Background: on a drone's folding propeller, each blade swings on an upright pin held by a yoke below and a cap above.

Needs, with heights from the yoke's underside:
- Yoke: 0 to 7 mm, aluminium, 10 mm bore, chamfered below. The pin must not turn or work loose in it.
- The motor's bell lies 2 mm under the yoke and turns with it.
- Blade: a greased bronze bush, 10.02 mm bore, from 7.8 to 17.8 mm. It pulls sideways with 2.8 kN at 4,500 rpm.
- Cap: 19.5 to 22.5 mm, 8 mm bore. It must be held down on the pin from above.
- Damp air.
- 1,800 a year.

With 1,800 a year and steps about a single axis, this is bar work: stainless 303, turned and tapped in one chucking, then faced from the head's end.

A 10.04 mm seat presses into the yoke from below. A head 13 mm across and 1.5 mm thick stops it from being drawn through, and still clears the bell by 0.5 mm. Above the yoke the pin drops to 9.97 mm, so that the bush turns freely.

At 19.5 mm a shoulder carries the cap, and a 7.97 mm spigot enters it. The blade is thus held on both sides, with about 1.5 kN going to the cap. The spigot ends 0.3 mm below the cap's top, so an M5 bolt in the pin clamps the cap and not the pin's end. The thread's hole is 13 mm deep.

Beside that hole, bending reaches about 95 MPa at full speed.

The part in FreeCAD (millimetres):

```python
"""Blade pin. Pressed into the yoke from below; the cap sits on its shoulder, so that it carries the blade in double shear.
The yoke's underside lies on z = 55 (BELL_TOP), where it rests on the bell's raised middle; round the pin the bell is 2 mm lower."""

import math
import FreeCAD as App
import Part
from FreeCAD import Vector

LEAD_IN = 0.4
BELL_TOP = 55
PRESS = 0.04
YOKE_SEAT = 62
CAP_T = 3
BLADE_PIN, PIN_HEAD, PIN_SPIGOT, PIN_PLAY, PIN_TAP = 10, (13, 1.5), 8, 0.03, 13
ROOT_T = 10
WASHER_T = 0.8
DISC_GAP = 0.9
CAP_Z = YOKE_SEAT + ROOT_T + 2 * WASHER_T + DISC_GAP

PIN_TOP = CAP_Z + CAP_T - 0.3

seat, journal, spigot, head, c = (BLADE_PIN + PRESS) / 2, (BLADE_PIN - PIN_PLAY) / 2, (PIN_SPIGOT - PIN_PLAY) / 2, PIN_HEAD[0] / 2, LEAD_IN

# Half section (r, z), from the top of the root fillet round to its foot on the head
r = 0.3
corners = [(seat, BELL_TOP + r), (seat, YOKE_SEAT - 0.5), (journal, YOKE_SEAT),
           (journal, CAP_Z - c), (journal - c / 2, CAP_Z), (spigot, CAP_Z), (spigot, PIN_TOP - c), (spigot - c, PIN_TOP), (0, PIN_TOP),
           (0, BELL_TOP - PIN_HEAD[1]), (head, BELL_TOP - PIN_HEAD[1]), (head, BELL_TOP), (seat + r, BELL_TOP)]
points = [Vector(x, 0, z) for x, z in corners]
mid = r * (1 - math.sqrt(0.5))
fillet = Part.Arc(points[-1], Vector(seat + mid, 0, BELL_TOP + mid), points[0]).toShape()
profile = Part.Face(Part.Wire(Part.makePolygon(points).Edges + [fillet]))
pin = profile.revolve(Vector(0, 0, 0), Vector(0, 0, 1), 360)

pin = pin.cut(Part.makeCylinder(5 / 2, PIN_TAP, Vector(0, 0, PIN_TOP - PIN_TAP)))

result = pin
Part.show(result)
```
